- Joins a digging arm's turret to the bearing that it turns on.
- Datum: lower face of the bearing's inner ring; plus is up.
- Bearing: crossed roller, inner ring 40 bore, from 0 to 10. The ring must be clamped on both faces.
- Below: a steel foot with a 46 mm face at 0. It has four M3 threads on a 22 circle. Midway between them on the same circle are four drive screws with 4.5 mm heads, which are tightened last, from above.
- Standing ring on the bearing: 56 inside, from 10 to 12. Its screw heads rise to 14.5, outside radius 33.5.
- Above: a 5 mm turret plate, underside at 20, with four M4 screws on a 51 circle, at the same angles as the M3 threads.
- Loads: 17 N m of tilt; 10.6 N m of torque at stall.
- 2 a year.

Everything here is round and shares one axis, so the hub is turned from aluminium 6061-T6, then drilled and tapped.

A 39.98 mm seat fits the bearing's ring. It ends 0.05 mm above the ring's lower face. When four M3 screws draw up the foot, the ring is therefore nipped between the foot and the hub's 46 mm shoulder before the two metals meet. With 2 kN in each screw and friction of 0.15 at 21.5 mm radius, that clamp holds 26 N m against the 10.6 at stall.

The shoulder's neck is 3 mm high, so the 60 mm flange clears the standing ring by 1 mm and stays inside its screw heads. The flange is 7 mm thick and holds the four M4 threads.

A 32 mm pocket, 14 deep, takes the M3 heads below the turret plate. Four 5.5 mm holes in its floor let a key reach the drive screws.

The model, in CadQuery:

```python
"""Turret hub. The brief's datum, the lower face of the bearing's inner ring, lies at z = 58; plus is up."""

import cadquery as cq

CLEAR = {2.5: 2.9, 3: 3.4, 4: 4.5, 5: 5.5, 6: 6.6, 8: 9}  # clearance holes
LEAD_IN = 0.5
TIGHT = 0.01
HORN_CIRCLE = 22
TURNTABLE = (40, 65, 10)
TURNTABLE_AT = 58
NIP = 0.05
HUB_TOP, HUB_D, HUB_BORE, HUB_POCKET, HUB_FLOOR, HUB_SCREW_CIRCLE = 78, 60, 10, 32, 64, 51
HUB_NECK = 46
HUB_FLANGE_T = 7


def bores(circle, start, z, d, depth):
    """Four pins on a circle, from z down, to cut holes with."""
    return (
        cq.Workplane("XY", origin=(0, 0, z))
        .polarArray(circle / 2, start, 360, 4)
        .circle(d / 2)
        .extrude(-depth)
    )


TURNTABLE_TOP = TURNTABLE_AT + TURNTABLE[2]
HUB_NOSE, HUB_SEAT = TURNTABLE_AT + NIP, TURNTABLE[0] / 2 - TIGHT
HUB_OUTSIDE = [
    (HUB_SEAT - LEAD_IN, HUB_NOSE),
    (HUB_SEAT, HUB_NOSE + LEAD_IN),
    (HUB_SEAT, TURNTABLE_TOP),
    (HUB_NECK / 2, TURNTABLE_TOP),
    (HUB_NECK / 2, HUB_TOP - HUB_FLANGE_T),
    (HUB_D / 2, HUB_TOP - HUB_FLANGE_T),
    (HUB_D / 2, HUB_TOP),
]

hub = (
    cq.Workplane("XZ")
    .polyline([
        (HUB_BORE / 2, HUB_NOSE),
        *HUB_OUTSIDE,
        (HUB_POCKET / 2, HUB_TOP),
        (HUB_POCKET / 2, HUB_FLOOR),
        (HUB_BORE / 2, HUB_FLOOR),
    ])
    .close()
    .revolve(360, (0, 0, 0), (0, 1, 0))
    .cut(bores(HORN_CIRCLE, 45, HUB_FLOOR, CLEAR[3], HUB_FLOOR - HUB_NOSE))
    .cut(bores(HORN_CIRCLE, 0, HUB_FLOOR, CLEAR[5], HUB_FLOOR - HUB_NOSE))  # the drive screws are tightened through these, last
    .cut(bores(HUB_SCREW_CIRCLE, 45, HUB_TOP, 4, HUB_FLANGE_T))
)

result = hub
```
